- One of two rails on a robot's cabin floor that carry and locate its battery.
- Datum: the middle of the rail's length. Below a 2 mm floor sheet, cross tubes 30 mm wide support it at 0 and 385 mm to either side.
- The floor must stay watertight, so no screw or dowel may pierce it. The rail is welded to the floor sheet.
- The pack weighs 70 kg and is 760 mm long. Its foot, 5 mm thick and 820 long, has bolt holes for M8 x 16 screws at 395 mm either side of the datum.
- The pack is lowered blind from above onto one 8 x 20 mm dowel in each rail, 340 mm from the datum, standing 13 mm high.
- Shock: three times the pack's weight, half on each rail.
- Dry, painted with the frame. 120 a year.

The screws set the thickness. An M8 x 16 through a 5 mm foot reaches 11 mm down, so a 12 mm bar gives it full thread and stops it 1 mm short of the floor sheet. The dowel's hole is 7 mm deep, and even its drill point stays inside the bar.

Bending needs less. At three times its weight the pack puts 1.03 kN on each rail, or 25 N m over a 385 mm span. A bar 30 x 12 sees 35 MPa.

Thirty millimetres of width leave 11 mm beside each thread. The rail is 820 long, to match the foot, so the bolts stand beyond the pack's body, where a key reaches them. It is S235 flat bar, sawn, drilled, tapped, and reamed for the dowel.

The part in CadQuery (millimetres):

```python
"""Battery bearer. It lies under the whole length of the pack, across the three floor bearers."""

import cadquery as cq

DOWEL_IN = 7
BATTERY_BOLTS = (105, 395)
BATTERY_DOWEL = 340
BEARER = (30, 820, 12)


def dowel_holes(spots, top, depth, way):
    """Reamed 8 H7 from the face at top, along way; they end in the drill's point."""
    profile = [(0, 0), (4, 0), (4, depth), (3.85, depth), (3.85, depth + 0.5), (0, depth + 2.8)]
    hole = (
        cq.Workplane("XZ")
        .polyline([(r, top + way * z) for r, z in profile])
        .close()
        .revolve(360, (0, 0, 0), (0, 1, 0))
        .val()
    )
    return cq.Workplane("XY").pushPoints(spots).eachpoint(lambda loc: hole.moved(loc))


BEARER_BOLTS = [(0, e * BATTERY_BOLTS[1]) for e in (-1, 1)]

w, length, h = BEARER
result = (
    cq.Workplane("XY")
    .box(w, length, h, centered=(True, True, False))
    .faces(">Z")
    .workplane()
    .pushPoints(BEARER_BOLTS)
    .hole(8)
    .cut(dowel_holes([(0, BATTERY_DOWEL)], h, DOWEL_IN, -1))
)
```
